- A frame round the clock window on a desk figure's chest. It should look like polished metal, hide the edge of the opening and keep the lens from falling out forward.
- Datum: y ahead of the body's seam, z above the desk.
- Chest: a rounded shell with a 2.2 mm wall; half width 37.7, depth 35.2, centre z 53.3, 30.5 up and 38.6 down; conic weights 0.74 in plan, 0.87 in elevation.
- Opening: 46.7 x 24.3 mm at y 30, centre z 55.7, corner weight 2.45, widening 1° a side inward. Right round it the chest's face is sunk 0.4 mm, over a width of 0.6 mm.
- Lens: outline 43.5 x 21.1 mm, less a small flat at each side, 1.7 thick, its face 0.3 below the chest's surface. Foam behind it pushes lens and frame forward.
- Inside the wall, a microphone seat begins right above the opening, and 5 mm bosses stand at x ±25.3, z 44.5.
- Indoors; 100,000 a year.

The push comes from behind, so the frame goes in from inside and needs no glue. A flange 1.4 mm thick reaches about 1 mm behind the chest wall and stops it. I keep that flange to the two sides, from about z 47.3 to 67.6, where it clears the microphone's seat above and the screw bosses below.

ABS, injection moulded and then chromed, gives the metal look. The visible ring is 2.3 mm wide and stands 0.9 mm proud of the chest, following its curve, with its front edges rounded to 0.9 mm. It leaves 0.15 mm of play all round in the opening, which also takes the plating.

A pocket behind the ring holds the lens. The lip left in front of it is 1 mm wide, enough to stop the lens and hide its edge.

The model, in CadQuery:

```python
"""Clock bezel. The front is toward -y, so that 30 ahead of the seam is y = -30 here; z is the height above the desk."""

import math
import cadquery as cq

FRONT, REAR = -1, 1
DRAFT = 1.0
SLOPE = math.tan(math.radians(DRAFT))
WALL = 2.2
TORSO = (53.3, 37.7, 35.2, 30.5, 38.6, 0.74, 0.87)  # z of its widest level, half width, depth, up, down, how full in plan and in height
CLOCK = (23.2, 12, 55.7, 2.45)  # half width, half height, z of its middle, how full
BEZEL_WIDE = 2.3
BEZEL_PROUD = 0.9
BEZEL_FLANGE = 1.2
LENS_SUNK = 0.3
LENS_EDGE = 1.3
CHEST_Y = -14.5  # front of the circuit board behind the clock; the window's outline is drawn to 1 mm behind it
TURNS = ((0, 1), (-1, 0), (0, -1), (1, 0))  # cosine and sine of each quarter's turn


def conic(t, full):
    """A point of the quarter arc from (1, 0) to (0, 1), with its corner at (1, 1)."""
    a, b, c = (1 - t) ** 2, 2 * full * t * (1 - t), t * t
    return (a + b) / (a + b + c), (b + c) / (a + b + c)


def chest(wall):
    """The middle heights of a rounded body of conic sections, less a wall all round."""
    z, wide, front, up, down, plan, rise = TORSO
    quarter = [conic(k / 8, plan) for k in range(8)]
    points = [
        cq.Vector((wide - wall) * (c * p - s * q), (front - wall) * (s * p + c * q), 0)
        for c, s in TURNS
        for p, q in quarter
    ]
    outline = cq.Wire.assembleEdges([cq.Edge.makeSpline(points, periodic=True)])
    sections = []
    for k in range(-8, 9):
        r, h = conic(abs(k) / 16, rise)
        height = h * (up - wall) if k > 0 else h * (wall - down)
        sections.append(outline.scale(r).translate(cq.Vector(0, 0, z + height)))
    return cq.Workplane(obj=cq.Solid.makeLoft(sections))


def squircle(y, wide, high, middle, full):
    """An outline between an ellipse and a rectangle, square to the pull."""
    steps = [k / 24 for k in range(25)]
    edges = []
    for c, s in TURNS:
        points = [
            cq.Vector(wide * (c * p - s * q), y, middle + high * (s * p + c * q))
            for p, q in (conic(t, full) for t in steps)
        ]
        tangents = [
            cq.Vector(-wide * s, 0, high * c) * (2 * full),
            cq.Vector(-wide * c, 0, -high * s) * (2 * full),
        ]
        edges.append(cq.Edge.makeSpline(points, tangents=tangents, parameters=steps, scale=False))
    return cq.Wire.assembleEdges(edges)


def clock_window(more, wide_at=FRONT):
    """The clock's outline, grown by more and drawn along y, with draft toward the other side."""
    wide, high, z, full = CLOCK
    sizes = [(y, more + wide_at * (y + 30) * SLOPE) for y in (-40, CHEST_Y + 1)]
    return cq.Workplane(
        obj=cq.Solid.makeLoft([squircle(y, wide + k, high + k, z, full) for y, k in sizes], True)
    )


bezel = (
    clock_window(0, REAR)
    .intersect(chest(-BEZEL_PROUD))
    .cut(clock_window(-BEZEL_WIDE))
    .cut(chest(WALL + BEZEL_FLANGE))
)

# round both rims of the proud face
skin = chest(0).val()
bezel = (
    bezel.edges()
    .filter(lambda e: e.Length() > 6 and not skin.isInside(e.positionAt(0.5)))
    .fillet(0.9)
)

# flange behind the wall, between two levels with draft
top = CLOCK[2] + CLOCK[1] - 0.5
bottom = CLOCK[2] - CLOCK[1] + 4
levels = (
    cq.Workplane("YZ")
    .polyline([(-50, bottom - 50 * SLOPE), (0, bottom), (0, top), (-50, top + 50 * SLOPE)])
    .close()
    .extrude(50, both=True)
)
flange = (
    clock_window(BEZEL_FLANGE, REAR)
    .intersect(chest(WALL + 0.02))
    .cut(chest(WALL + BEZEL_FLANGE + 0.2))
    .intersect(levels)
)

# seat of the lens
lens = clock_window(-LENS_EDGE, REAR).intersect(chest(LENS_SUNK))

result = bezel.union(flange).cut(lens)
```
